This part carries a robot's right thumb and swings it 80° across the palm. One per robot, 100 a year.

Datum: swing axis, z up along it, z = 0 at the underside of the swing servo's horn; mm.

- **Swing servo, below:** cross-shaped horn, 11 span, arms 4 wide, 2.5 thick, with a central M2 screw from above. 0.5 N m peak.
- **Upper pivot:** a fixed 4 mm pin comes down the axis to z = 21. The lug that holds it has its underside at z = 26.3.
- **Thumb:** its root is 16 in diameter and 15 wide, centred on x = 0. It turns from −20 to 16° about an axis along x at y = −15, z = 14.
- **Flex servo, in the thumb:** straight horn, 11 × 4 × 2.5, its inner face at x = −8.5, with a central M2 screw. 0.9 N m peak. The thumb and horn go in together, sloping down at 38°, from the −y side.
- **Thumb's other side:** a 3 mm pin on the same axis, at +x.

The two axes lie at right angles, each with a servo at one end and a pin at the other, so the thumb's load doesn't bend the servo shafts. I print the fork in PA12 powder, which gives the horn recesses directly, and dye it black.

The hub takes the cross horn in a recess with 0.2 mm of play. Above it a 4.05 mm bore, reamed for the pivot pin, is just wide enough to pass the M2 screw's 3.8 mm head. The hub ends at z = 26, 0.3 mm under the lug.

Two cheeks, about 4 mm thick, hold the thumb. The one at −x has a slot 4.2 mm wide and 2.5 mm deep, open towards −y and 38° upwards, so the straight horn slides in with the thumb already on it. The horn's rounded ends bear 7 mm apart, so at 0.9 N m they press with about 0.9 / 0.007 = 129 N. The other cheek has a 3.2 mm hole, in which the pin is bonded.

The part in OpenSCAD (millimetres):

```openscad
// Right thumb base.

$fn = 96;
eps = 0.01;

SLIP = 0.05;
PLAY = 0.25;
THUMB_TILT = 38;
THUMB_OUT = [15, 14];
THUMB_W = 15;
HORN = [11, 4, 2.5];
HORN_SCREW_D = 2.4;
HORN_SCREW_GRIP = 1.5;
THUMB_TOP = 26;  // the thumb base's height
SWING_PIN_D = 4;
FLEX_PIN_D = 3;
FLEX_PIN_DEPTH = 4.2;

x = THUMB_W / 2 + 1;
pin_x = -THUMB_W / 2 - FLEX_PIN_DEPTH;


module thumb_flex() {
    translate([0, -THUMB_OUT[0], THUMB_OUT[1]])
        rotate([-THUMB_TILT, 0, 0])
            children();
}

module flex_horn() {
    thumb_flex()
        translate([x, 0, 0])
            rotate([0, 90, 0])
                children();
}

module slot(length, width) {
    hull()
        for (side = [-1, 1])
            translate([side * (length - width) / 2, 0])
                circle(d = width);
}

module cheek_outline() {
    back = -THUMB_OUT[0] - 8;
    hull() {
        offset(r = 6.5)
            offset(delta = -6.5)
                polygon([[0, 0], [0, 24], [back, 22], [back, 6]]);
        // the two corners at the column stay sharp
        polygon([[0, 0], [0, 24], [back / 2, 12]]);
    }
}

module cheek(start, end) {
    translate([start, 0, 0])
        rotate([90, 0, 90])
            linear_extrude(end - start)
                cheek_outline();
}

module horn(play, arms = [0, 90]) {
    translate([0, 0, -eps])
        linear_extrude(HORN[2] + eps)
            for (angle = arms)
                rotate(angle)
                    slot(HORN[0] + play, HORN[1] + play);
}

module horn_screw() {
    translate([0, 0, HORN[2] - eps])
        cylinder(d = HORN_SCREW_D, h = HORN_SCREW_GRIP + 2 * eps);
}

// A fork that swings the thumb across the palm; the flex servo's horn slides
// into a slot of one cheek, and the other holds a pin.
module left_thumb_base() {
    difference() {
        union() {
            rotate_extrude()
                polygon([
                    [0, 0], [8, 0], [9, 1], [9, 6], [5.5, 7],
                    [5.5, THUMB_TOP - 1], [4.5, THUMB_TOP], [0, THUMB_TOP]
                ]);
            cheek(x, x + 4);
            cheek(pin_x, -THUMB_W / 2 - PLAY);
            translate([-x, -4, 0])
                cube([2 * x + 1, 4, 24]);
        }

        // room for the thumb between the cheeks
        thumb_flex()
            translate([-THUMB_W / 2 - PLAY, 0, 0])
                rotate([0, 90, 0])
                    cylinder(d = 17.5, h = x + THUMB_W / 2 + PLAY);

        // swing servo's horn, its screw and the swing pin
        horn(0.2);
        horn_screw();
        translate([0, 0, HORN[2] + HORN_SCREW_GRIP])
            cylinder(d = SWING_PIN_D + SLIP, h = THUMB_TOP - HORN[2] - HORN_SCREW_GRIP + eps);

        // flex servo's horn and its screw
        flex_horn() {
            translate([0, -HORN[0] / 2, -eps])
                linear_extrude(HORN[2] + eps)
                    rotate(90)
                        slot(2 * HORN[0] + 0.2, HORN[1] + 0.2);
            horn_screw();
        }

        // flex pin
        thumb_flex()
            translate([pin_x - eps, 0, 0])
                rotate([0, 90, 0])
                    cylinder(d = FLEX_PIN_D + 0.2, h = FLEX_PIN_DEPTH + eps);
    }
}

mirror([1, 0, 0])
    left_thumb_base();
```
